A push key for the sloping face of a hand-held instrument. It passes a finger's press to a switch on the circuit board behind.

Distances are from the tip of the switch's plunger, along the key's axis:
- A flat pad on the inside of the case, 7 mm wide, lies at 4.0 mm. The case's outer skin lies at 7.0 mm and leans 15.5°. A 4.7 mm hole runs through both.
- The switch's plunger is 2 mm in diameter, moves 0.2 mm and clicks at 1.6 N.
- The key is put in the case first. The case then slides down over the board, so the key meets the plunger from the side.
- It must not rattle, fall out or hold the switch down, and a finger should find it without looking.
- It is wiped with ethanol at room temperature.
- Each instrument has two: 4,000 a year.

Silicone lets the key fill its space without play and without working the switch. From stem end to flange face it measures 4.05 mm in a 4.0 mm gap. That 0.05 mm squeeze gives roughly 0.05/4 x 3 MPa x 8 mm² = 0.3 N, well under the switch's 1.6 N. A rigid key of the same length would use up a quarter of the 0.2 mm travel.

The flange is 5.8 mm across and 0.9 mm thick. It overlaps the 4.7 mm hole by 0.55 mm all round, which keeps the key in. The head is 4.4 mm, so it moves freely in the hole, and its dome stands 1.3 mm proud of the skin on the axis for the finger to find.

The stem's end has a 0.6 mm chamfer, because the case brings it onto the plunger sideways and a square edge would catch. The key is pressed from a weighed charge in a mould parted at the flange.

The model, in build123d:

```python
"""Key. From the end of its stem, which is chamfered to ride onto the switch as the case closes, to its domed head."""

from math import hypot, radians, tan
from build123d import *

WALL = 2
FACE_Y = -11
FACE_Z = 32
FACE_LEAN = 15.5
KEYS = [(69.3, 26), (80, 26)]
KEY_D = 4.4
KEY_FLANGE = 5.8
KEY_PROUD = 1.3
KEY_SQUEEZE = 0.05
BOARD_Y = -2.2
BOARD_T = 1
SWITCH_H = 2.5
FACE_SLOPE = tan(radians(FACE_LEAN))


def face_y(z, inward=0):
    """Where the sloping display face lies at height z."""
    return FACE_Y - FACE_SLOPE * (FACE_Z - z) + inward * hypot(1, FACE_SLOPE)


def key_seat(z):
    """The y of the pad against which a key's flange rests."""
    return round(face_y(z + KEY_FLANGE / 2, WALL) + 0.1, 1)


z = KEYS[0][1]

top = BOARD_Y - BOARD_T - SWITCH_H
seat, tip, r = top - key_seat(z) + KEY_SQUEEZE, top - face_y(z) + KEY_PROUD, KEY_D / 2
with BuildPart() as key:
    with BuildSketch(Plane.XZ):
        with BuildLine():
            Polyline((0, tip), (0, 0), (1, 0), (1.6, 0.6), (1.7, seat - 0.9), (KEY_FLANGE / 2, seat - 0.9), (KEY_FLANGE / 2, seat), (r, seat), (r - 0.05, tip - 0.9))
            TangentArc((0, tip), (r - 0.05, tip - 0.9), tangent=(1, 0))
        make_face()
    revolve(axis=Axis.Z)

result = key.part
```
